The lid of a motor's terminal box comes off whenever an electrician works on the cables, and afterwards the box must again keep out dust and hose water. Design the seal.

Both faces are as cast, not machined. The box's rim measures 69 × 102.5 mm outside with 2.5 mm cut corners. Its land is 4.2 mm wide on three sides and 5 mm on the cable side, and widens at each corner to a boss, 11 mm across, round the bolt. Measured from the middle of the 69 mm width and from the cable side's outer edge, four M6 bolts stand 28 mm to either side, at 6.5 mm and 96 mm. The lid has the same outline. In height there is room for up to 4 mm under load. Oil mist is possible. One per motor, 3,000 a year.

Cast faces are never quite flat, and only four bolts, up to 89.5 mm apart, press the lid down. The seal therefore has to be soft and thick: nitrile sheet, 3 mm, squeezed to about 2.4 mm. Nitrile also stands the oil mist.

A flat ring needs no groove in either casting, and it is cut on a steel-rule die. The inside follows the box's mouth, round the four corner bosses, so the whole land is used and nothing hangs over the terminals.

Outside, it stands 0.5 mm proud of the rim all round. A small shift in fitting then still covers the land, and the electrician can see that the gasket is in place. Along the sides the narrowest strip is 4.7 mm wide. Between each bolt hole and the box's inside only 2.2 mm is left, and this has to seal as well, since water can creep in past the bolt; but it lies right beside the bolt, where the lid presses hardest. The bolts pass through 6.6 mm holes in the corners. Put through the lid and the gasket before the lid is set down, they hold the loose gasket in position.

CAD program (FreeCAD, mm):

```python
"""Lid gasket.

x = 0 is the middle of the 69 mm width; y = 0 lies 68 mm in from the rim's outer edge on the cable side, +y toward that side.
"""

import FreeCAD as App
import Part
from FreeCAD import Vector
from math import asin, cos, degrees, radians, sin, tan

DRAFT = 1
CLEAR = {2.5: 2.9, 3: 3.4, 4: 4.5, 5: 5.5, 6: 6.6, 10: 11}
SHELL = 2.5  # wall of the die castings
BOX_W = 64
BOX_H = 45.5
BOX_CORNER = 2.5
BOX_FAR = 68  # the entry wall is faced flat all over, as the glands' seat
RIM_W = 69
ENTRY_WALL = 5
BOX_BOSS_D = 11
LID_GASKET_T = 3
GASKET_PROUD = 0.5
BOLT_INSET = 6.5
LID_BOLTS = [(side * (RIM_W / 2 - BOLT_INSET), y) for side in (-1, 1) for y in (BOLT_INSET - RIM_W / 2, BOX_FAR - BOLT_INSET)]


def box_outline(width, near, far):
    """A rectangle with its corners cut."""
    x, c = width / 2, BOX_CORNER
    half = [(x - c, -near), (x, c - near), (x, far - c), (x - c, far)]
    points = [Vector(px, py, 0) for px, py in half + [(-px, py) for px, py in half[::-1]]]
    return Part.Face(Part.makePolygon(points + points[:1]))


BOX_LEAN = tan(radians(DRAFT))
BOX_INSIDE = BOX_W / 2 + BOX_H * BOX_LEAN - SHELL


def box_mouth():
    """The box's inside at its rim, with a boss in each corner."""
    far = BOX_FAR - ENTRY_WALL
    boss = BOX_BOSS_D / 2
    fillet = 2
    (bolt_x, near_y), (_, far_y) = LID_BOLTS[2:]

    # the far wall's fillet runs straight into the round of the boss
    reach = boss + fillet
    lean = asin((far_y - (far - fillet)) / reach)

    # arcs of the +x half, counterclockwise: centre x, centre y, radius, start and end angle
    half = [
        (bolt_x - reach, fillet - BOX_INSIDE, fillet, -90, 0),
        (bolt_x, near_y, boss, 180, 90),
        (BOX_INSIDE - fillet, near_y + reach, fillet, -90, 0),
        (BOX_INSIDE - fillet, far_y - reach, fillet, 0, 90),
        (bolt_x, far_y, boss, 270, 180 + degrees(lean)),
        (bolt_x - reach * cos(lean), far - fillet, fillet, degrees(lean), 90),
    ]
    arcs = half + [(-x, y, r, 180 - end, 180 - start) for x, y, r, start, end in half[::-1]]

    corners = []
    for x, y, r, start, end in arcs:
        angles = [radians(a) for a in (start, (start + end) / 2, end)]
        corners.append([Vector(x + r * cos(a), y + r * sin(a), 0) for a in angles])

    edges = []
    for i, corner in enumerate(corners):
        previous = corners[i - 1][2]
        if previous.distanceToPoint(corner[0]) > 1e-6:
            edges.append(Part.LineSegment(previous, corner[0]).toShape())
        edges.append(Part.Arc(*corner).toShape())
    return Part.Face(Part.Wire(edges))


height = Vector(0, 0, LID_GASKET_T)
outline = box_outline(RIM_W + 2 * GASKET_PROUD, RIM_W / 2 + GASKET_PROUD, BOX_FAR + GASKET_PROUD)
gasket = outline.extrude(height).cut(box_mouth().extrude(height))
for x, y in LID_BOLTS:
    gasket = gasket.cut(Part.makeCylinder(CLEAR[6] / 2, LID_GASKET_T, Vector(x, y, 0)))

result = gasket
Part.show(result)
```
